Between the piston and the linkage of a pneumatic clamp runs a rod that pushes with up to 2.2 kN at 7 bar. Measured from the face of the rod end that it screws into (24 mm across, tapped M12 for 21 mm), it slides in a 16 mm bronze guide with a lip seal and a wiper, which touch it between 18 and 126 mm over the stroke. A 20 mm sleeve and a 31 mm piston, both with 13 mm bores, sit on it from 135.3 mm, clamped by an M12 tapped sleeve 20 mm long. In assembly the tapped sleeve is first tightened to 45 N m on the bench. Then the linkage end goes through the seals first, and the rod is tightened into the rod end to 35 N m by a slot in the tapped sleeve, its front end by then out of reach in the closed head; 2,400 a year.

The seals set the surface: C45 bar, its shank induction-hardened, ground to 15.92 mm, hard-chromed and polished. The 0.08 mm left in the guide is for the chrome and the running play.

At the piston end a 12.96 mm seat starts at 135.3 mm and is 49 mm long, 2 mm less than sleeve and piston together, so the nut sleeve clamps them before it runs out of thread.

To hold the rod while the nut sleeve is tightened to 45 N m it needs flats, and flats have edges. I put them, 13 mm across, on a 15 mm neck that passes clear through the seals. The neck and its 2 mm cone end at 12 mm, so the wiper never reaches them in service.

The front shoulder is the tight spot. Up to 19 kN, by estimate, bears on the 39 mm² that the flats and the rod end's mouth leave: about 480 MPa, or 540 with the air's push. The neck's edge is therefore only broken 0.2 mm.

The part in FreeCAD (millimetres):

```python
"""Piston rod. z = 0 is the shoulder that the rod end bears on; the piston goes on the tail, toward +z."""

import FreeCAD as App
import Part
from FreeCAD import Vector

M12 = (12, 1.75, 10.2)
ROD_D, ROD_PLAY, ROD_SHANK = 16, 0.08, 135.3                # the play leaves room for the chrome
ROD_THREAD, ROD_RELIEF, ROD_CHAMFER = 18, 3.5, 1.2
ROD_NECK_D, ROD_NECK, ROD_AF, ROD_FLATS = 15, 10, 13, 8     # spanner flats, on a neck that passes clear through the seals
ROD_EDGE = 0.2                        # the neck and the rod end's mouth are only broken, so the shoulder between them stays wide
ROD_RELIEF_D, ROD_TAIL, ROD_LEAD = 9.4, 67, 2
PISTON_BORE, ROD_SEAT_PLAY, ROD_SEAT = 13, 0.04, 49          # the seat for front sleeve and piston


def section(*points):
    """Half section (radius, z) of a round piece."""
    corners = [Vector(0, radius, z) for radius, z in points]
    return Part.Face(Part.makePolygon(corners + corners[:1]))


r, seat, thread, neck = (ROD_D - ROD_PLAY) / 2, (PISTON_BORE - ROD_SEAT_PLAY) / 2, M12[0] / 2, ROD_NECK_D / 2
relief = ROD_RELIEF_D / 2
step, tail = ROD_SHANK + ROD_SEAT, ROD_SHANK + ROD_TAIL

rod = section((0, -ROD_THREAD), (thread - ROD_CHAMFER, -ROD_THREAD), (thread, ROD_CHAMFER - ROD_THREAD),
              (thread, -ROD_RELIEF), (relief, -ROD_RELIEF), (relief, 0),
              (neck - ROD_EDGE, 0), (neck, ROD_EDGE), (neck, ROD_NECK), (r, ROD_NECK + ROD_LEAD), (r, ROD_SHANK), (seat, ROD_SHANK),
              (seat, step - 1), (thread, step), (relief, step), (relief, step + ROD_RELIEF), (thread, step + ROD_RELIEF),
              (thread, tail - ROD_CHAMFER), (thread - ROD_CHAMFER, tail), (0, tail)).revolve(Vector(0, 0, 0), Vector(0, 0, 1), 360)
for y in (ROD_AF / 2, -ROD_AF / 2 - ROD_D):
    rod = rod.cut(Part.makeBox(2 * ROD_D, ROD_D, ROD_FLATS, Vector(-ROD_D, y, 0)))

result = rod
Part.show(result)
```
